A pin is wanted on which one leg of a magnet transporter rests in its wheeled pod. The pod rocks about it by 1.2° each way, slowly, under 145 kN.

From the pod's centre plane, the leg's two bronze bushes, with 80 mm bores, reach from 120 to 208 mm on each side. Outside them the pod has two seats with 80 mm bores, from 208.8 to 258.8 mm. The pin must stay still in these seats while the leg turns. One M8 thread in the outer face of each seat, 54 mm from the axis, is there to hold it. Grease reaches the bushes from the leg. Fitters must be able to draw the pin out from one side. Eight are made a year.

Each end carries 72.5 kN. From the middle of a bush to the middle of its seat is 70 mm, so the pin bends under 5.1 kN m. At 79.75 mm diameter its modulus is 49,800 mm³ and the stress 102 MPa. Structural steel could bear that. I choose 42CrMo4 for a harder surface against bronze and grit.

The shank is 517.6 mm long and ends flush with the far seat. It is 0.25 mm under the bores, so it slides through two seats and two bushes by hand, and a 1 mm chamfer leads it in.

A turned head, 128 mm across and 10 mm thick, sets the depth. One 9 mm hole in it, 54 mm from the axis, takes the keeper screw, which stops the pin from turning as well as from wandering. With that screw out, the pin is free to leave from the head's side. But it weighs 21 kg and its head lies flat on the seat, so a smooth head would give a fitter nothing to pull on. An M16 thread in its middle, 30 mm deep, takes a puller. Its hole ends inside the seat, where the pin hardly bends. Zinc plating keeps rust off. No grease drillings are needed.

The model, in CadQuery:

```python
"""Bogie pin. Its head bears on the seat's outer face at z = 0, 258.8 mm from the pod's centre plane; the shank runs toward -z."""

import cadquery as cq

PITCH = {4: 0.7, 6: 1, 8: 1.25, 10: 1.5, 12: 1.75, 16: 2, 18: 1, 20: 2.5, 24: 3, 50: 1.5}
CLEAR = {4: 4.5, 6: 6.6, 8: 9, 10: 11, 12: 13.5, 16: 17.5, 24: 25}
PIN_PLAY = 0.25
END_PLAY = 0.8
PIN_HEAD = 10
KEEPER_RIM = 14
BOGIE_PIN_D = 80
BOGIE_BOSS_L = 400
BOGIE_FLANGE = 8
GIRDER_BOSS_X, GIRDER_BOSS_L = BOGIE_BOSS_L / 2 + BOGIE_FLANGE + END_PLAY, 50


def tap(d, depth, place):
    """A blind thread, with the tapping drill three pitches deeper."""
    core, floor = (d - PITCH[d]) / 2, -depth - 3 * PITCH[d]
    return (
        cq.Workplane("XZ", origin=place)
        .polyline([(0, 0), (d / 2, 0), (d / 2, -depth), (core, -depth), (core, floor), (0, floor - 0.6 * core)])
        .close()
        .revolve(360, (0, 0, 0), (0, 1, 0))
    )


d = BOGIE_PIN_D
length = 2 * (GIRDER_BOSS_X + GIRDER_BOSS_L)

r, rim = (d - PIN_PLAY) / 2, d / 2 + KEEPER_RIM + 10
head = cq.Workplane("XY").circle(rim).extrude(PIN_HEAD).edges("%CIRCLE").chamfer(1)
shank = cq.Workplane("XY").circle(r).extrude(-length).faces("<Z").edges().chamfer(1)

result = (
    head.union(shank)
    .faces(">Z")
    .workplane(origin=(0, 0, PIN_HEAD))
    .pushPoints([(d / 2 + KEEPER_RIM, 0)])
    .hole(CLEAR[8], PIN_HEAD)
    .cut(tap(16, 30, (0, 0, PIN_HEAD)))  # for a puller
)
```
